The gear case closes the front of a robot's arm housing and carries the rotating forearm. 1,200 a year.

Datum: the housing's joint face, on the forearm's axis. u runs forward; (y, z) is left and up, in mm.
- Housing: M8 threads at (−113, ±67), (−60, 137), (40, 141), (105, 141), (194, 135), (197, −1), (142, −50), (46, −123), (−60, −117); 8 mm locating holes at (−92, 105) and (195, 87).
- Forearm bearings: 100 × 140 × 20 at u 40 to 60 and 110 × 150 × 20 at u 136 to 156. Their inner rings are drawn toward each other.
- Shaft seal 130 × 160 × 12 ahead of them. The forearm's collar turns from u 174 on.
- Gear wheel, 222.4 across, at u 10 to 32.
- Countershaft's needle bearing, 26 outside, 16 long, at (119.8, 32.1), from u 39 forward.
- A cable plate on three M6 screws at u 102, radius 116: one straight below the axis, the others 38° to either side.
- Load: 3,080 N across the forearm at u 1,245.
- Gears run in oil; coolant outside.

The forearm's overhang sets the loads. Over 96 mm between bearing centres, 3,080 × 1,195 / 96 gives 38 kN on the front bearing, or 13 MPa on its seat. Aluminium A356 carries that and keeps weight off the arm.

The shape is a flat oil room that runs into a round nose, so I sand-cast it flange up on one core, with 2° of draft on the rim. The rim is about 15 mm thick.

Because the inner rings are drawn together, the outer rings need shoulders between them. These stand 76 mm apart, and the seats are bored from both ends. The nose stops at u 172, 2 mm short of the turning collar. The wheel runs in a 228 mm room, 2.8 mm clear all round.

Ten screws clamp 28 mm of metal, on spot faces 21 mm across that leave room for washers. Two M6 threads in the flange push the joint apart for service. Three bosses carry the cable plate.

The model, in FreeCAD:

```python
"""Gear case. The origin lies 160 behind the joint face and 175 below the forearm's axis: x is the brief's u + 160, and z is its z + 175."""

import math
import FreeCAD as App
import Part
from FreeCAD import Vector

ELBOW_RISE = 175
STOCK = 3  # on cast faces that are machined
PRESS = 0.03
N6 = 0.02  # a bearing's housing is so much under its outer ring
LEAD_IN, DRILL_POINT, JIG_POINT = 0.5, 140, 118
DOWEL_DEPTH = 12  # of the holes for dowels 20 long and diamond pins 24 long; the drill goes 1 deeper than the reamer
PITCH = {3: 0.5, 4: 0.7, 5: 0.8, 6: 1, 8: 1.25, 10: 1.5, 12: 1.75, 16: 2}
CLEAR = {3: 3.4, 4: 4.5, 5: 5.5, 6: 6.6, 8: 9, 10: 11, 12: 13.5, 16: 18}
X, Y, Z = Vector(1, 0, 0), Vector(0, 1, 0), Vector(0, 0, 1)


def polar(radius, angle, centre=(0, 0)):
    return centre[0] + radius * math.cos(math.radians(angle)), centre[1] + radius * math.sin(math.radians(angle))


def eased(points):
    """Each corner (point, r) of a closed outline as [point], or [start, middle, end] of a radius r."""
    out = []
    for k, (here, r) in enumerate(points):
        if r:
            a = (points[k - 1][0] - here).normalize()
            b = (points[(k + 1) % len(points)][0] - here).normalize()
            half = a.getAngle(b) / 2
            reach = r / math.tan(half)
            out.append([here + a * reach, here + (a + b).normalize() * (r / math.sin(half) - r), here + b * reach])
        else:
            out.append([here])
    return out


def outline(points):
    marks, edges = eased(points), []
    for here, after in zip(marks, marks[1:] + marks[:1]):
        if len(here) == 3:
            edges.append(Part.Arc(*here).toShape())
        if (after[0] - here[-1]).Length > 1e-6:
            edges.append(Part.LineSegment(here[-1], after[0]).toShape())
    return Part.Wire(edges)


def revolved(profile, at, way=X):
    """A profile of (radius, level, corner) turned about a main axis through a point."""
    across = Vector(0, -1, 0) if abs(way.x) > 0.9 else Vector(-1, 0, 0)
    points = [(at + across * p[0] + way * p[1], p[2] if len(p) > 2 else 0) for p in profile]
    return Part.Face(outline(points)).revolve(at, way, 360)


def rod(start, end, d, centre=(0, 0), draft=0):
    """A round boss or bore along X; with draft it narrows toward its end."""
    base, length = Vector(start, *centre), end - start
    if draft:
        return Part.makeCone(d / 2, d / 2 - length * math.tan(math.radians(draft)), length, base, X)
    return Part.makeCylinder(d / 2, length, base, X)


def block(start, end, points, r, draft=None, bevels=(), wall=0):
    """A convex outline extruded along X, drafted (parting, degrees), bevelled by (point, normal) and rounded r all over; with wall, the room inside it."""
    ring = [Vector(0, *p) for p in points]
    middle = sum(ring, Vector()) * (1 / len(ring))
    sides = [(Vector(start, 0, 0), Vector(-1, 0, 0)), (Vector(end, 0, 0), Vector(1, 0, 0))]
    for a, b in zip(ring, ring[1:] + ring[:1]):
        n = (b - a).cross(X).normalize()
        sides.append((a, n if n.dot(a - middle) > 0 else n * -1))
    sides += [(Vector(*p), Vector(*n).normalize()) for p, n in bevels]
    solid = Part.makeBox(4000, 4000, 4000, Vector(-2000, -2000, -2000))
    for at, normal in sides:
        leans = [normal]
        if draft and abs(normal.dot(X)) < 1e-6:
            at = Vector(draft[0], at.y, at.z)
            leans = [(normal + X * (s * math.tan(math.radians(draft[1])))).normalize() for s in (1, -1)]
        for n in leans:
            outside = Part.makeBox(9000, 9000, 9000, Vector(-4500, -4500, 0))
            outside.Placement = App.Placement(at - n * r, App.Rotation(Z, n))
            solid = solid.cut(outside).Solids[0]
    return solid.makeOffsetShape(r - wall, 1e-4, inter=True) if r > wall else solid


def halfway(edge):
    return edge.valueAt(edge.getParameterByLength(edge.Length / 2))


def blend(part, solids, r):
    """Adds to the part, with a fillet in the corners that this makes: r, or the next smaller that fits."""
    joined = part.multiFuse(solids).removeSplitter()
    old = Part.Compound([e for s in [part] + solids for e in s.Edges if not e.Degenerated])
    seam = [e for e in joined.Edges if not e.Degenerated and old.distToShape(Part.Vertex(halfway(e)))[0] > 1e-4]
    seam.sort(key=lambda e: halfway(e).dot(Vector(1, 2, 3)))
    for radius in (r, r - 0.5, r - 1):
        try:
            rounded = joined.makeFillet(radius, seam)
        except RuntimeError:
            continue
        if rounded.isValid():
            return rounded
    return joined


def drilled(d, depth, kind):
    """Diameter and full depth of the drill that opens a hole."""
    if kind == "tap":
        return round(d - PITCH[d], 1), depth + 2 * PITCH[d]
    return (d - 0.2, depth + 1) if kind == "ream" else (d, depth)


def hole(at, way, d, depth, kind="drill"):
    """The room of a hole; kind: drill, flat, ream, tap, or jig for the drill press's twist drill."""
    drill, full = drilled(d, depth, kind)
    point = 0 if kind == "flat" else drill / 2 / math.tan(math.radians((JIG_POINT if kind == "jig" else DRILL_POINT) / 2))
    step = [(d / 2, -depth)] if drill < d else []
    return revolved([(0, 0), (d / 2, 0), *step, (drill / 2, -full), (0, -full - point)], at, way)


def holes(way, level, places, d, depth, kind="drill"):
    return [hole(Vector(level, *p), way, d, depth, kind) for p in places]


def seat(way, floor, mouth, d, centre=(0, 0), fit=False):
    """A bore or round face, from its floor outward."""
    r, h = d / 2, abs(mouth - floor)
    rim = [(r, h - LEAD_IN), (r + LEAD_IN, h)] if fit else [(r, h)]
    return revolved([(0, 0), (r, 0), *rim, (0, h)], Vector(floor, *centre), way)


def dowel_holes(way, level, places, d=8):
    return holes(way, level, places, d, DOWEL_DEPTH, "ream")


def zero_mark(at, way):
    """A dimple that lines up with its twin on the next link when the axis is at zero."""
    return hole(at + way * 2, way, 4, 3.5, "jig")


GEAR_MODULE = 2
COUNTER_PINION, FOREARM_WHEEL = 14, 110  # teeth
HK2016_OUTSIDE, HK2016_WIDTH = 26, 16  # drawn cup needle bearing

TUBE = (0, ELBOW_RISE)
COUNTER_ANGLE = 15
COUNTER = polar(GEAR_MODULE * (COUNTER_PINION + FOREARM_WHEEL) / 2, COUNTER_ANGLE, TUBE)
CASE_X = 160
CASE_SCREW_X = 188
NOSE_X = 332
HOUSING_TOP = 332
GEAR_WALL = 15
UPPER_SECTION = [(-127, 100), (-127, 268), (-72, HOUSING_TOP + 2), (212, HOUSING_TOP + 2), (212, 160), (48, 38), (-60, 38)]
CASE_SCREWS = [(-113, 108), (-113, 242), (-60, 312), (40, 316), (105, 316), (194, 310), (197, 174), (142, 125), (46, 52), (-60, 58)]
CASE_DOWELS, JACK_SCREWS = [(-92, 280), (195, 262)], [(-104, 266), (198, 244)]  # two threads push the joint apart
HOUSING_PARTING = -32
REAR_BEARING_X = 200
FRONT_BEARING_X = 296
COUNTER_FACE = 199
CABLE_PLATE_X, CABLE_PLATE_SCREWS = 262, [polar(116, a, TUBE) for a in (232, 270, 308)]


def gear_room(start, end, boss):
    """The oil room on one side of the gear case's joint."""
    part = block(start - GEAR_WALL, end + GEAR_WALL, UPPER_SECTION, 20, wall=GEAR_WALL)
    part = part.cut([rod(start, end, boss, p) for p in CASE_SCREWS] + [rod(start, end, 20, p) for p in CASE_DOWELS + JACK_SCREWS])
    return part.multiFuse([rod(start, end, 228, TUBE), rod(start, end, 134, COUNTER)]).removeSplitter()


GEAR_CASE_CUTS = [
    Part.makeBox(60, 480, 330, Vector(CASE_X - 60, 42 - 480 / 2, 186 - 330 / 2)),
    seat(-X, REAR_BEARING_X + 20, 198, 140 - N6, TUBE, fit=True),
    seat(-X, COUNTER_FACE, COUNTER_FACE - 3, 36, COUNTER),
    seat(-X, COUNTER_FACE + HK2016_WIDTH + 1, COUNTER_FACE, HK2016_OUTSIDE - PRESS, COUNTER, fit=True),
    seat(X, NOSE_X, NOSE_X + 6, 190, TUBE),
    seat(X, NOSE_X - 13, NOSE_X, 160, TUBE, fit=True),
    seat(X, FRONT_BEARING_X, NOSE_X - 13, 150 - N6, TUBE, fit=True),
    *holes(-X, CASE_X, CASE_SCREWS, CLEAR[8], 30),
    *dowel_holes(-X, CASE_X, CASE_DOWELS),
    *holes(-X, CASE_X, JACK_SCREWS, 6, 18, "tap"), *holes(X, 240, JACK_SCREWS, 8, 240 - CASE_X - 15),
    *holes(X, 270, CASE_SCREWS, 21, 270 - CASE_SCREW_X, "flat"),
    *holes(X, CABLE_PLATE_X + 5, CABLE_PLATE_SCREWS, 25, 5, "flat"),
    *holes(X, CABLE_PLATE_X, CABLE_PLATE_SCREWS, 6, 15, "tap"),
    zero_mark(Vector(NOSE_X - 8, 90, ELBOW_RISE), Y),
]
CASE_DRAFT = (CASE_X - STOCK, 2)
CASE_LOBE = [(0, 56), (48, 54), (198, 166), (198, 314), (-40, 318)]


def gear_case_skin():
    part = block(120, 206, UPPER_SECTION, 18, CASE_DRAFT, [((CASE_X, HOUSING_PARTING, HOUSING_TOP + 2), (3, 1.4, 100))])
    part = blend(part, [block(170, 232, CASE_LOBE, 14, (190, 22))], 8)
    nose = [(0, 170), (124, 170), (123, 212, 30), (101, 268, 40), (88, NOSE_X + STOCK), (0, NOSE_X + STOCK)]
    part = blend(part, [revolved(nose, Vector(0, *TUBE))], 8)
    return blend(part, [rod(200, CABLE_PLATE_X + STOCK, 22, p, 2) for p in CABLE_PLATE_SCREWS], 4)


def gear_case_room():
    part = block(150, 222, [(8, 78), (42, 76), (176, 178), (176, 294), (-24, 296)], 6)
    part = part.cut([rod(140, 240, 166, TUBE), rod(140, 240, 62, COUNTER)] + [rod(140, 240, 34, p) for p in CASE_SCREWS])
    part = part.fuse(gear_room(130, 198, 31)).removeSplitter()
    bore = [(0, 190), (67, 190), (67, 217), (64, 217), (64, 232), (104, 238, 8), (86, 268, 20), (82, 284, 5), (68, 285), (68, 299), (72, 299), (72, 335), (69, 365), (0, 365)]
    return part.fuse(revolved(bore, Vector(0, *TUBE))).removeSplitter()


skin = gear_case_skin()
room = gear_case_room()

result = skin.cut(GEAR_CASE_CUTS + [room]).removeSplitter()
Part.show(result)
```
